One side of the open cage that guards a 28 g quadcopter toy and serves as its wheel on floors and walls. X is the turning axis, from the craft's middle, in mm.

- Bearing: fixed pin 1.4, head 2.3 across from X 46.3 to 46.9; behind the wheel, a fixed sleeve 3.3 across ends at X 44.0. The wheel turns freely, may grow 0.35 outward with moisture, and must shield the pin's head from walls.
- Six cross rods at 60 degrees, 48.1 from the axis: split pins 1.9 across, shoulders at X 23.5, catches from X 26.6 reaching 2.5 across.
- Propellers inside reach 40.9 from the axis at X 20, 40.3 at X 25, and X 38.8 at their widest; keep well clear.
- Whole cage within 110 across and 110 wide.
- Falls of 1 m; air must pass.
- 400,000 a year.

I want the lightest shape that can bend and come back, so it is PA6, injection moulded in one piece. The mould opens along the axis and parts on a dome through the middle of spokes, ring and rim, so nothing needs a slide.

The rim is 100 mm across and 2.1 × 1.2 mm in section. At each rod a gusset and a 3.7 mm boss leave 0.9 mm round the hole, 3 mm long from shoulder to outer face. Six spokes of 1.5 × 1.1 mm run in to the hub, flared at the rim and tied halfway by a ring. The gussets stay about 5 mm from the blades.

The hub's bore is 1.65 mm, 1.4 mm long, with 0.3 mm to the sleeve and 0.6 mm to the pin's head for growth. The head sits in a dimple 1.8 mm deep, 0.6 mm below the face, so the nylon takes the knocks.

The model, in CadQuery:

```python
"""Cage wheel. Its Z is the turning axis, the brief's X, and counts from the craft's middle."""

import math
import cadquery as cq

CAGE_R = 50
SPOKES = 6
RIM_WIDTH, RIM_THICK, RIM_FACE, RIM_ROUND = 2.1, 1.2, 26.5, 0.3
GUSSET_R, GUSSET_FLAT, GUSSET_ANGLE = 45.2, 3.4, 9
EJECTOR_PAD_D, EJECTOR_PAD_R = 1.6, 48.3
ROD_CIRCLE_R = 48.1
ROD_BOSS_D, ROD_BOSS_FACE, ROD_HOLE_D = 3.7, 23.5, 1.9
SPOKE_WIDTH, SPOKE_THICK, SPOKE_ROUND, SPOKE_END_R = 1.5, 1.1, 0.4, 45.9
SPOKE_FLARE = [(0.8, SPOKE_WIDTH), (0.9, 1.9), (1, 2.7)]  # place along the outer arc, and width
RING_R, RING_Z, RING_WIDTH, RING_THICK = 25.5, 45.6, 1.4, 1.2
BLEND_REACH, BLEND_THICK = 2.8, 0.7
HUB_D, HUB_FACE, HUB_THICK, HUB_FLARE = 15, 47.5, 1.3, 1.5
HUB_BOSS_D, HUB_BOSS_FACE, HUB_BORE = 4.6, 44.3, 1.65
DIMPLE_D, DIMPLE_FLOOR_D, DIMPLE_DEEP = 4, 2.8, 1.8
HUB_MARK_D, HUB_MARK_R, HUB_MARK_ANGLE, PIP_D, MARK_HIGH = 2.8, 5.1, -30, 1.2, 0.15  # round marks inside the hub, pips where the spokes cross the ring
RIM_MID = RIM_FACE - RIM_THICK / 2
HUB_MID = HUB_FACE - HUB_THICK / 2
LEAD_IN = 0.3


def level(z):
    return cq.Workplane("XY", origin=(0, 0, z))


def polar(r, angle):
    return r * math.cos(math.radians(angle)), r * math.sin(math.radians(angle))


def at_spokes(body):
    """The body, drawn on the X axis, repeated at every spoke."""
    shape = body.val()
    return cq.Workplane("XY").polarArray(0, 0, 360, SPOKES).eachpoint(lambda loc: shape.moved(loc))


def dome_line():
    """The middle line of a spoke in the XZ plane: a flat arc from the axis to the ring, a full one on to the rim."""
    flat = cq.Edge.makeTangentArc(cq.Vector(0, 0, HUB_MID), cq.Vector(1, 0, 0), cq.Vector(RING_R, 0, RING_Z))
    return flat, cq.Edge.makeTangentArc(flat.positionAt(1), flat.tangentAt(1), cq.Vector(SPOKE_END_R, 0, RIM_MID))


def arc_part(arc, start, end):
    return cq.Edge.makeThreePointArc(*[arc.positionAt(at) for at in (start, (start + end) / 2, end)])


def spoke_section(arc, at, width):
    """The rounded section of a spoke, square to the arc."""
    plane = cq.Plane(origin=arc.positionAt(at), xDir=(0, 1, 0), normal=arc.tangentAt(at))
    return cq.Sketch().rect(width, SPOKE_THICK).vertices().fillet(SPOKE_ROUND).moved(cq.Location(plane))


def spoke():
    """One spoke, with its flare into the rim and its blends into the ring."""
    flat, full = dome_line()
    path = cq.Wire.assembleEdges([arc_part(flat, 0.2, 1), arc_part(full, 0, SPOKE_FLARE[0][0])])
    bar = (
        cq.Workplane("XY")
        .placeSketch(spoke_section(flat, 0.2, SPOKE_WIDTH))
        .sweep(path, transition="transformed")
    )
    flare = (
        cq.Workplane("XY")
        .placeSketch(*[spoke_section(full, at, width) for at, width in SPOKE_FLARE])
        .loft()
    )
    along = flat.tangentAt(1)
    plane = cq.Plane(origin=flat.positionAt(1), xDir=along, normal=along.cross(cq.Vector(0, 1, 0)))
    corners = (
        cq.Workplane(plane)
        .rarray(2 * BLEND_REACH + 0.2, 2 * BLEND_REACH + 0.2, 2, 2)
        .circle(BLEND_REACH - 0.1)
        .extrude(BLEND_THICK, both=True)
    )
    blend = (
        cq.Workplane(plane)
        .rect(2 * BLEND_REACH, 2 * BLEND_REACH)
        .extrude(BLEND_THICK / 2, both=True)
        .cut(corners)
    )
    return bar.union(flare).union(blend)


def make_cage_wheel():
    rim_inner, rim_back = CAGE_R - RIM_WIDTH, RIM_FACE - RIM_THICK
    # rim with gussets and ejector pads
    wheel = (
        level(rim_back)
        .circle(CAGE_R)
        .circle(rim_inner)
        .extrude(RIM_THICK)
        .edges(cq.selectors.RadiusNthSelector(-1))
        .fillet(RIM_ROUND)
    )
    gusset = (
        level(rim_back)
        .polyline([(GUSSET_R, -GUSSET_FLAT / 2), polar(rim_inner + 0.1, -GUSSET_ANGLE), (CAGE_R - 0.5, 0),
                   polar(rim_inner + 0.1, GUSSET_ANGLE), (GUSSET_R, GUSSET_FLAT / 2)])
        .close()
        .extrude(RIM_THICK)
    )
    pads = (
        level(rim_back)
        .polarArray(EJECTOR_PAD_R, 180 / SPOKES, 360, SPOKES)
        .circle(EJECTOR_PAD_D / 2)
        .extrude(RIM_THICK)
    )
    rod_bosses = (
        level(ROD_BOSS_FACE)
        .polarArray(ROD_CIRCLE_R, 0, 360, SPOKES)
        .circle(ROD_BOSS_D / 2)
        .extrude(RIM_MID - ROD_BOSS_FACE)
    )
    wheel = wheel.union(at_spokes(gusset)).union(pads).union(rod_bosses)

    # hub disc, flared toward each spoke
    hub_flare = (
        cq.Workplane("XY", origin=(HUB_D / 2, 0, HUB_FACE - HUB_THICK))
        .polyline([(-0.6, -2), (HUB_FLARE / 3, -1), (HUB_FLARE, -0.4), (HUB_FLARE, 0.4), (HUB_FLARE / 3, 1), (-0.6, 2)])
        .close()
        .extrude(HUB_THICK)
    )
    hub = (
        level(HUB_FACE - HUB_THICK)
        .circle(HUB_D / 2)
        .extrude(HUB_THICK)
        .union(at_spokes(hub_flare))
        .union(level(HUB_BOSS_FACE).circle(HUB_BOSS_D / 2).extrude(HUB_MID - HUB_BOSS_FACE))
    )

    # small ring and spokes
    ring_section = cq.Sketch().rect(RING_WIDTH, RING_THICK).vertices().fillet(0.45)
    ring = (
        cq.Workplane("XZ")
        .placeSketch(ring_section.moved(cq.Location(cq.Vector(RING_R, RING_Z, 0))))
        .revolve(360, (0, 0, 0), (0, 1, 0))
    )
    pips = (
        level(RING_Z)
        .polarArray(RING_R, 0, 360, SPOKES)
        .circle(PIP_D / 2)
        .extrude(RING_THICK / 2 + MARK_HIGH)
    )
    wheel = wheel.union(hub).union(ring).union(at_spokes(spoke())).union(pips)
    hub_marks = (
        level(HUB_FACE - HUB_THICK)
        .polarArray(HUB_MARK_R, HUB_MARK_ANGLE, 360, 2)
        .circle(HUB_MARK_D / 2)
        .extrude(MARK_HIGH)
    )
    wheel = wheel.cut(hub_marks)

    # bearing bore, dimple and rod holes, each with a lead-in
    bore = level(0).circle(HUB_BORE / 2).extrude(CAGE_R)
    dimple = cq.Solid.makeCone(DIMPLE_FLOOR_D / 2, DIMPLE_D / 2, DIMPLE_DEEP, cq.Vector(0, 0, HUB_FACE - DIMPLE_DEEP))
    bore_lead_in = cq.Solid.makeCone(HUB_BORE / 2 + LEAD_IN, HUB_BORE / 2, LEAD_IN, cq.Vector(0, 0, HUB_BOSS_FACE))
    rod_holes = (
        level(ROD_BOSS_FACE)
        .polarArray(ROD_CIRCLE_R, 0, 360, SPOKES)
        .circle(ROD_HOLE_D / 2)
        .extrude(RIM_FACE - ROD_BOSS_FACE)
    )
    rod_lead_in = cq.Workplane(obj=cq.Solid.makeCone(
        ROD_HOLE_D / 2 + LEAD_IN / 2, ROD_HOLE_D / 2, LEAD_IN, cq.Vector(ROD_CIRCLE_R, 0, ROD_BOSS_FACE)))
    return wheel.cut(bore).cut(dimple).cut(bore_lead_in).cut(rod_holes).cut(at_spokes(rod_lead_in))


result = make_cage_wheel()
```
